On the vertical spindle of a rotary tablet press, the inner ring of a sealed ball bearing must be held 114 mm above the hub of the worm wheel, so that a lock nut under the hub clamps everything against a shoulder above the bearing. Between hub and bearing the spindle measures 67.98 mm, and its 70 mm seat for the bearing starts level with the inner ring's lower face; that face runs from 70 to 82.8 mm across, less the rounded corner at its bore, the hub's from 70 to 98 mm, and the surrounding bore is 102 mm. All of it turns at up to 95 rpm over an oil bath, and besides the nut's clamping force the wheel can push with 2 kN along the spindle; 60 machines a year need one each.

The part only passes an axial force between two faces 114 mm apart, so it is a plain ring of that length, turned from C45.

The bore is 68.2 mm. That leaves 0.11 mm a side on the spindle, so the ring slides on from below. But it is also smaller than the 70 mm seat, whose end lies level with the bearing's face. A bearing's inner ring may be 0.15 mm narrower than its nominal width, and a spacer with a plain bore would then stop on the end of the seat and leave the bearing loose by that much. So the bore has a 1.5 mm chamfer at both ends, which opens it to 71.2 mm at the faces. The spacer then clears the seat, either way up. The outside is 80 mm. This stays within the 82.8 mm inner ring and can't rub on the seal beside it.

The bearing's corner may be rounded by up to 2 mm, so the contact with it is sure only from 74 to 80 mm across, or 726 mm². The wheel's push adds 2,000 N / 726 mm² = 2.8 MPa there, so the 5.9 mm wall needs no alloy steel or hardening. There is no key or screw, because the lock nut holds the ring between its neighbours.

The model, in build123d:

```python
"""Spindle spacer."""

from build123d import *

HERE = Location()
ADD = Mode.ADD
NECK_Z = 968
WHEEL_SEAT_D = 68
WORM_Z = 820


def outline(points):
    """A face through (x, y) or (x, y, corner radius)."""
    with BuildSketch() as s:
        Polygon(*[p[:2] for p in points], align=None)
        for x, y, r in [p for p in points if len(p) == 3]:
            fillet(s.vertices().sort_by_distance((x, y, 0))[0], r)
    return s.sketch


def turn(profile, place=HERE, mode=ADD):
    """Revolves (r, z) or (r, z, corner radius) about the place's z."""
    revolve(place * (Plane.XZ * outline(profile)), Axis(place.position, Plane(place).z_dir), mode=mode)


bore_d = WHEEL_SEAT_D + 0.2
d = 80
h = NECK_Z - WORM_Z - 34
lead = 1.5  # chamfers the bore's ends, to clear the end of the bearing's seat

with BuildPart() as p:
    turn([(bore_d / 2 + lead, 0), (d / 2, 0), (d / 2, h), (bore_d / 2 + lead, h), (bore_d / 2, h - lead), (bore_d / 2, lead)])

result = p.part
```
